Last gear of a wheel drive in a motorised overshoe.
- Datum: the wheel hub's inner end, y = 0, on the wheel's axis.
- Hub: aluminium, seat 22.05 mm across, ending at a shoulder at y = 6. The gear turns with it.
- Driving pinion: hardened steel, 13 teeth, module 0.6, 20 degrees, profile shift +0.3, teeth from y = -0.6 to 5.9. Its axis is 18.0 mm from the wheel's.
- Torque: 0.8 N m for long spells and 1.7 N m at peak, both ways, at up to 575 rpm.
- A guard surrounds the gear at 15.5 mm radius, and a wall stands at y = 6.75.
- The wheel floats 0.5 mm sideways. Some dust gets in.
- Yearly need: 240.

With 18.0 mm between axes and module 0.6, the two gears share 60 teeth, so this one has 47 and the step is 3.6:1. The pinion's shift of +0.3 is matched by -0.3 here, which keeps the centre distance standard. It also brings the gear down to 29.0 mm over the teeth, 1 mm clear of the guard.

At peak a tooth takes 1.7 / 0.0141 = 121 N. Over 6 mm of face that is some 100 MPa of bending, which is modest. Wear against a hard pinion in dust matters more, so the gear is hobbed from 42CrMo4 and hardened.

Only 2.2 mm of rim lies under the tooth roots, and a keyway would cut deep into it. The gear is pressed on instead, with 0.05 mm of interference. Its 22 mm bore is ground after hardening, since heat treatment would shift so fine a fit. The 6 mm width ends against the hub's shoulder.

The model, in CadQuery:

```python
"""Wheel gear. z runs along the wheel's axis from the hub's inner end, and is the brief's y."""

import math
import cadquery as cq


def polar(r, angle):
    return r * math.cos(math.radians(angle)), r * math.sin(math.radians(angle))


DRIVE_MODULE = 0.6
WHEEL_TEETH = 47
SHIFT = 0.3
BACKLASH = 0.06
GEAR_SEAT_D = 22
WHEEL_GEAR_T = 6


def ring_profile(bore, outside, length, edge=0.3):
    r, big = bore / 2, outside / 2
    return [(r, edge), (r + edge, 0), (big - edge, 0), (big, edge), (big, length - edge), (big - edge, length), (r + edge, length), (r, length - edge)]


def tip_r(module, teeth, shift=0):
    return module * (teeth / 2 + 1 + shift)


def gear_gaps(module, teeth, z0, z1, shift=0):
    """The gaps between involute teeth of 20 degrees, to cut from a blank; one tooth lies on +x."""
    pressure, pitch_r = math.radians(20), module * teeth / 2
    base, root, tip = pitch_r * math.cos(pressure), pitch_r + module * (shift - 1.25), tip_r(module, teeth, shift) + 0.02
    involute = lambda a: math.tan(a) - a
    thick = module * (math.pi / 2 + 2 * shift * math.tan(pressure)) - BACKLASH
    half = lambda r: math.degrees(thick / (2 * pitch_r) + involute(pressure) - involute(math.acos(min(base / r, 1))))
    flank = [polar(r, half(r)) for r in (root, (root + tip) / 2, tip)]
    other = [polar(r, 360 / teeth - half(r)) for r in (root, (root + tip) / 2, tip)]
    gap = (
        cq.Workplane("XY", origin=(0, 0, z0))
        .moveTo(*flank[0])
        .threePointArc(flank[1], flank[2])
        .lineTo(*polar(tip + module, 180 / teeth))
        .lineTo(*other[2])
        .threePointArc(other[1], other[0])
        .close()
        .extrude(z1 - z0)
        .val()
    )
    return cq.Workplane("XY").polarArray(0, 0, 360, teeth).eachpoint(lambda loc: gap.moved(loc))


WHEEL_GEAR = ring_profile(GEAR_SEAT_D, 2 * tip_r(DRIVE_MODULE, WHEEL_TEETH, -SHIFT), WHEEL_GEAR_T)

result = (
    cq.Workplane("XZ")
    .polyline(WHEEL_GEAR)
    .close()
    .revolve(360, (0, 0), (0, 1))
    .cut(gear_gaps(DRIVE_MODULE, WHEEL_TEETH, 0, WHEEL_GEAR_T, -SHIFT))
)
```
